The lid of a plastic carrying case turns on two short rods, one driven in from each end of the hinge line. At 3,000 cases that makes 6,000 rods a year.

Measured outward from the middle of the hinge:
- The base's outer knuckle, 13 mm in diameter with round ends, runs from 212 to 230 mm. Its hole is 8.9 mm and must hold the rod for good.
- The lid's knuckle ends at 210 mm. Its hole is 9.3 mm, drilled in to 177.5 mm, and must turn freely on the rod.

In a jolt each rod carries 100 N across the gap between the knuckles. The lid swings through 140°. The case is used on roofs and splashed with soap solution. Fitting is by hammer or hand press, from outside only, and the rod must not be driven too deep.

Driven in from outside, the rod needs a head as its depth stop. A plain headed pin at 6,000 a year is cold-headed from wire, and 304 stainless forms well and won't rust in soapy water.

The shank is 9 mm: 0.1 mm over the base's hole, so it grips there, and 0.3 mm under the lid's, so the lid turns. A diamond knurl, drawn plain here, is rolled under the head to bite into the plastic.

It is 50 mm long. The head seats at 229.5 mm, where the hole opens in the knuckle's round end. From there the shank fills the base's knuckle, crosses the 2 mm gap and leaves 30.5 mm inside the lid. With 100 N at the middle of that length the lever is 17.3 mm, and 1,730 N mm over 72 mm³ is 24 MPa, little for this steel.

The head is 11.5 mm wide and 1.5 high, so it stays within the 13 mm knuckle. The tip narrows to 7.6 mm over the last 2 mm, to find both holes.

The model, in CadQuery:

```python
"""Hinge rod. A diamond knurl under the head bites into the base's knuckle; the knurl is left plain.
z = 0 is under the head, 229.5 mm from the middle of the hinge, and z points outward."""

import cadquery as cq

ROD_D = 9
ROD_L = 50
ROD_HEAD = (11.5, 1.5)


def turned(*profile):
    """A solid about z through (radius, z)."""
    return cq.Workplane("XZ").polyline(profile).close().revolve(360, (0, 0, 0), (0, 1, 0))


def rod_profile():
    r, head, high = ROD_D / 2, ROD_HEAD[0] / 2, ROD_HEAD[1]
    return [(0, -ROD_L), (r - 0.7, -ROD_L), (r, 2 - ROD_L), (r, 0), (head, 0), (head, high - 0.5), (head - 0.5, high), (0, high)]


result = turned(*rod_profile())
```
